The oil cooler in the machine's base sheds up to 2.4 kW, and its fan blows to the rear. Your part must lead that warm air out through the rear panel so that the fan does not draw it in again. We build 15 a year.

Take the centre of the cooler's rear face as datum. The face is 300 mm wide and 330 high, with M5 threads at ±138.5 mm across and ±120 mm up. The rear panel lies 72 mm behind it. The panel's slots reach 138 mm to either side, from 160 mm below the datum to 162 above.

A frame tube, 80 mm high and 35 deep, runs across the full width against the panel, centred 61 mm below the datum. The floor is 165 mm below. The frame that carries the panel is welded and painted work, so allow a couple of millimetres.

The air needs a short box between two flat faces, so a folded tray does the job: 1.5 mm DC01, laser-cut and bent, with no tooling. It is 300 × 328 mm outside, which keeps it 1 mm off the floor. Inside it is 325 mm high, just enough to take in every slot.

The tray's floor lies against the cooler and has a 260 × 300 mm window. The 20 mm left at each side carries the four screws clear of the bends.

The walls are 70 mm deep and stop 2 mm short of the panel, so an uneven frame cannot push on the cooler. The frame tube would cut through both side walls. I notch them 84 mm high and 35 mm deep, which leaves 2 mm around the tube.

The corners stay unwelded with 0.2 mm gaps; what leaks there is small beside the slots.

CAD program (build123d, mm):

```python
"""Cooler duct. The origin is the centre of the cooler's rear face; y points up, and -z to the rear panel."""

import math
from collections import namedtuple
from build123d import *

TUBE_W = 35
RAIL_H = 50
CROSS_H = 80
FRAME_BACK = 627
SKIRT_Z, FOOT_T = 32, 20
LEG_Z = SKIRT_Z + FOOT_T
REAR_CROSS_Z = 210
SHEET_T = 1.5
BEND_R = 1.5
CORNER_GAP = 0.2
FLOOR_T = 4
FLOOR_Z = LEG_Z + RAIL_H + FLOOR_T
COOLER_Y = 525
COOLER_W = 300
COOLER_D = 60
COOLER_H = 330
COOLER_SCREWS, DUCT_SCREWS = ([(sx * x, sy * y) for sx in (1, -1) for sy in (1, -1)] for x, y in ((163, 20), (138.5, 120)))
DUCT_H, DUCT_WINDOW, DUCT_PLAY = 328, (260, 300), 2
CLEAR = {3: 3.4, 4: 4.5, 5: 5.5, 6: 6.6, 8: 9, 10: 11, 12: 13.5}
CBORE = {4: (8, 4.4), 5: (9.5, 5.4), 6: (11, 6.5), 8: (14, 8.5), 10: (17, 10.5), 12: (20, 12.5)}
DOWN = (0, 0, -1)
SIDES = (1, -1)


def on(way, points):
    """Places at these points, their z pointing out of the face."""
    return [Plane(origin=p, z_dir=way).location for p in points]


def block(x0, x1, y0, y1, z0, z1, mode=Mode.ADD):
    with Locations(((x0 + x1) / 2, (y0 + y1) / 2, (z0 + z1) / 2)):
        Box(abs(x1 - x0), abs(y1 - y0), abs(z1 - z0), mode=mode)


def eased(corners):
    """Edges (from, through or None, to) round corners (x, y), (x, y, chamfer) or (x, y, -radius)."""
    stops = []
    for a, b, c in zip([corners[-1], *corners], corners, [*corners[1:], corners[0]]):
        size, here = (b[2] if len(b) > 2 else 0), Vector(b[:2])
        u, v = (Vector(a[:2]) - here).normalized(), (Vector(c[:2]) - here).normalized()
        half = math.radians(u.get_angle(v)) / 2
        back = size if size >= 0 else -size / math.tan(half)
        through = here + (u + v).normalized() * -size * (1 / math.sin(half) - 1) if size < 0 else None
        stops.append((here + u * back, through, here + v * back))
    edges = [e for s, t in zip(stops, [*stops[1:], stops[0]]) for e in (s, (s[2], None, t[0]))]
    return [e for e in edges if (e[0] - e[2]).length > 1e-6]


def outline(corners, plane=Plane.XY):
    with BuildSketch(plane) as sketch:
        with BuildLine():
            for start, through, end in eased(corners):
                Line(start, end) if through is None else ThreePointArc(start, through, end)
        make_face()
    return sketch.sketch


def prism(corners, z0, z1, plane=Plane.XY, mode=Mode.ADD):
    extrude(outline(corners, plane.offset(z0)), z1 - z0, dir=plane.z_dir, mode=mode)


def oblong(x0, x1, y0, y1, r=0):
    return [(x0, y0, -r), (x1, y0, -r), (x1, y1, -r), (x0, y1, -r)]


Bore = namedtuple("Bore", "kind d depth through cbore mouth pitch", defaults=(False, None, 0, 0))


def sink(places, bore):
    """Cuts one kind of hole at each place. Threads are drawn at their major diameter, over a deeper core hole."""
    r, top, lead = bore.d / 2, bore.cbore[1] if bore.cbore else 0, max(bore.mouth - bore.d, 0) / 2
    wall = [(bore.cbore[0] / 2, 0), (bore.cbore[0] / 2, -top)] if bore.cbore else []
    wall += [(r + lead, -top), (r, -top - lead)] if lead else [(r, -top)]
    wall += [(r, -bore.depth)]
    if bore.kind == "tapped" and not bore.through:
        wall += [(r - bore.pitch / 2, -bore.depth), (r - bore.pitch / 2, -bore.depth - 2 * bore.pitch)]
    point = 0.3 * bore.d * (bore.kind == "drilled" and not bore.through)  # of a 118 degree drill
    section = Face(Wire.make_polygon([(x, 0, z) for x, z in [(0, 0), *wall, (0, wall[-1][1] - point)]]))
    cutter = Solid.revolve(section, 360, Axis.Z)
    add([cutter.moved(p) for p in places], mode=Mode.SUBTRACT)


def drilled(places, d, depth, through=False, cbore=None, mouth=0):
    sink(places, Bore("drilled", d, depth, through, cbore, mouth))


def cleared(places, size, depth, sunk=False):
    drilled(places, CLEAR[size], depth, True, CBORE[size] if sunk else None)


def folded(w, h, depth, ends=True):
    """A tray of sheet, its outer face on z = 0 and its flanges toward -z; without ends, a channel."""
    t, out = SHEET_T, SHEET_T + BEND_R
    for plane, span, length in ((Plane.XZ, w, h), (Plane.YZ, h, w))[:1 + ends]:
        a, half, foot = span / 2, length / 2 - out * ends, -out - 1 if ends else -depth
        prism([(-a, foot), (-a, 0, -out), (a, 0, -out), (a, foot), (a - t, foot), (a - t, -t, -BEND_R), (t - a, -t, -BEND_R), (t - a, foot)], -half, half, plane)
        for side in SIDES * ends:
            prism(oblong(side * a, side * (a - t), -depth, -out), t + CORNER_GAP - length / 2, length / 2 - t - CORNER_GAP, plane)


DUCT_Z, DUCT_D = FLOOR_Z + COOLER_H / 2, FRAME_BACK - COOLER_Y - COOLER_D / 2 - DUCT_PLAY
DUCT_HOLES = on(DOWN, [(x, z, -SHEET_T) for x, z in DUCT_SCREWS])

with BuildPart() as duct:
    folded(COOLER_W, DUCT_H, DUCT_D)
    w, h = (size / 2 for size in DUCT_WINDOW)
    prism(oblong(-w, w, -h, h, 10), -SHEET_T, 0, mode=Mode.SUBTRACT)
    rail, half = REAR_CROSS_Z - DUCT_Z, CROSS_H / 2 + DUCT_PLAY
    block(-COOLER_W, COOLER_W, rail - half, rail + half, -DUCT_D, TUBE_W - DUCT_D, Mode.SUBTRACT)  # notched round the cross rail
    cleared(DUCT_HOLES, 5, SHEET_T)

result = duct.part
```
